A robot's bend joint is driven round a right angle, 1:1, by a pair of these gears, so 600 are made a year. Each sits on a 40 mm shaft with a 6 x 6 x 20 key. It rests against a shoulder or a bearing's inner ring 70 mm from the point where the axes cross, and a circlip holds it from the front, with its groove 42 to 44 mm from that point. A smaller bevel pair shares the same crossing point and fills 60 mm of diameter up to 30 mm from it, then 34 mm up to 40 mm. Round the teeth there is a bore of 100 mm. Behind them the room narrows to 77 mm from 54 mm off the crossing point, and to 63 mm from 66 mm off it, where a circlip and a shim ring hold the bearing. It carries 26 N m steadily and 78 N m at peak, at up to 2,420 rpm, in grease.

The gear must fit inside a 100 mm bore and outside the smaller pair. Module 4 with 22 teeth gives a pitch diameter of 88 mm and tips at about 94 mm. The teeth are 15 mm wide, and their tips start 35 mm from the axis, clear of the small gears.

At the middle of the teeth the peak force is 78 / 0.0387 = 2,000 N. That is light for case-hardened 16MnCr5; the speed of 11 m/s asks more of the teeth's accuracy, which hardening spoils, so they are ground afterwards.

The front face lies 44 mm from the crossing point, inside a 56 mm recess that gives the circlip room. At the back a raised land of 52 mm touches only the bearing's inner ring.

The blank is turned, straight teeth are milled and the keyway is broached. After hardening the bore is ground, and then the teeth, true to the bore. They are milled with stock for this, and ground 0.1 mm thin for backlash.

The model, in build123d:

```python
"""Large bevel gear."""

import math
from collections import namedtuple
from build123d import *

EDGE = 0.5  # lead-in chamfer of turned pieces
KEY = 6
KEY_IN_HUB = 2.8
BACKLASH = 0.1
PRESSURE_ANGLE = 20
Bevel = namedtuple("Bevel", "module count width bore recess front hub land back")
LARGE_BEVEL = Bevel(4, 22, 15, 40, 56, 44, 60, 52, 70)
X, Y, Z = Vector(1, 0, 0), Vector(0, 1, 0), Vector(0, 0, 1)
HERE = Location()
CUT = Mode.SUBTRACT


def facing(origin, z, x):
    return Plane(origin, x, z).location


def up(z):
    return Pos(0, 0, z)


SIDE = facing((0, 0, 0), -Y, X)  # sketches in (x, z), seen from -y


def outline(points):
    """A polygon; a third number rounds that corner."""
    with BuildSketch() as flat:
        Polygon(*[p[:2] for p in points], align=None)
        for x, y, *radius in points:
            if radius:
                fillet(flat.vertices().sort_by_distance((x, y, 0))[0], radius[0])
    return flat.sketch


def brick(a, b, z0, z1, at=HERE, mode=Mode.ADD):
    with Locations(at * up((z0 + z1) / 2)):
        Box(a, b, abs(z1 - z0), mode=mode)


def turned(profile, at=HERE, mode=Mode.ADD):
    """Revolves points (r, z) about the frame's z."""
    revolve(at * SIDE * outline(profile), Axis.Z.located(at), mode=mode)


def hub_keyway(bore, z0, z1, width=KEY, depth=KEY_IN_HUB):
    brick(bore / 2 + depth, width, z0, z1, Pos((bore / 2 + depth) / 2, 0), CUT)


def gap_flank(module, count, backlash, tip=1.2):
    """One flank of an involute tooth gap that is centred on +x, from the root up."""
    angle = math.radians(PRESSURE_ANGLE)
    pitch = module * count / 2
    base, root, top = pitch * math.cos(angle), pitch - 1.25 * module, pitch + tip * module
    involute = lambda a: math.tan(a) - a
    half = lambda r: math.pi / (2 * count) + backlash / (2 * pitch) - involute(angle) + involute(math.acos(min(base / r, 1)))
    low = max(base, root + 0.2 * module)
    return [(r * math.cos(half(r)), r * math.sin(half(r))) for r in (root, low, (low + top) / 2, top)]


def gap(flank):
    root, low, middle, top = flank
    other = [(x, -y) for x, y in flank]
    with BuildSketch() as flat:
        with BuildLine():
            Polyline(other[1], other[0], root, low)
            ThreePointArc(low, middle, top)
            Line(top, other[3])
            ThreePointArc(*other[1:])
        make_face()
    return flat.sketch


def bevel_blank(bevel):
    """Outside and inside of a mitre gear's blank, as points (r, z)."""
    pitch, step = bevel.module * bevel.count / 2, bevel.module / math.sqrt(2)
    toe = 1 - bevel.width / (pitch * math.sqrt(2))
    inner = max(bevel.recess / 2, 2 * toe * pitch - bevel.front)
    tip, shoulder = (toe * (pitch + step), toe * (pitch - step)), pitch + 1.6 * step
    outside = [tip, (pitch + step, pitch - step), (pitch - 1.6 * step, shoulder), (bevel.hub / 2, shoulder), (bevel.hub / 2, bevel.back - 1), (bevel.land / 2, bevel.back - 1), (bevel.land / 2, bevel.back)]
    inside = [tip, *([(inner, 2 * toe * pitch - inner)] if bevel.recess else []), (inner, bevel.front), (bevel.bore / 2, bevel.front), (bevel.bore / 2, bevel.back - EDGE), (bevel.bore / 2 + EDGE, bevel.back)]
    return outside, inside


def bevel_gap(bevel):
    """A gap's flank on the back cone, and the plane that it lies in; every flank line runs to the apex."""
    return gap_flank(bevel.module, bevel.count * math.sqrt(2), BACKLASH), facing((0, 0, bevel.module * bevel.count), X + Z, X - Z)


bevel = LARGE_BEVEL

outside, inside = bevel_blank(bevel)
flank, back = bevel_gap(bevel)
with BuildPart() as cutter:
    loft([Pos(back.position * (k - 1)) * back * gap([(k * x, k * y) for x, y in flank]) for k in (0.66, 1.08)], ruled=True)
with BuildPart() as gear:
    turned(outside + inside[:0:-1])
    with PolarLocations(0, bevel.count, 180 / bevel.count):
        add(cutter.part, mode=CUT)
    hub_keyway(bevel.bore, bevel.front - 1, bevel.back)

result = gear.part
```
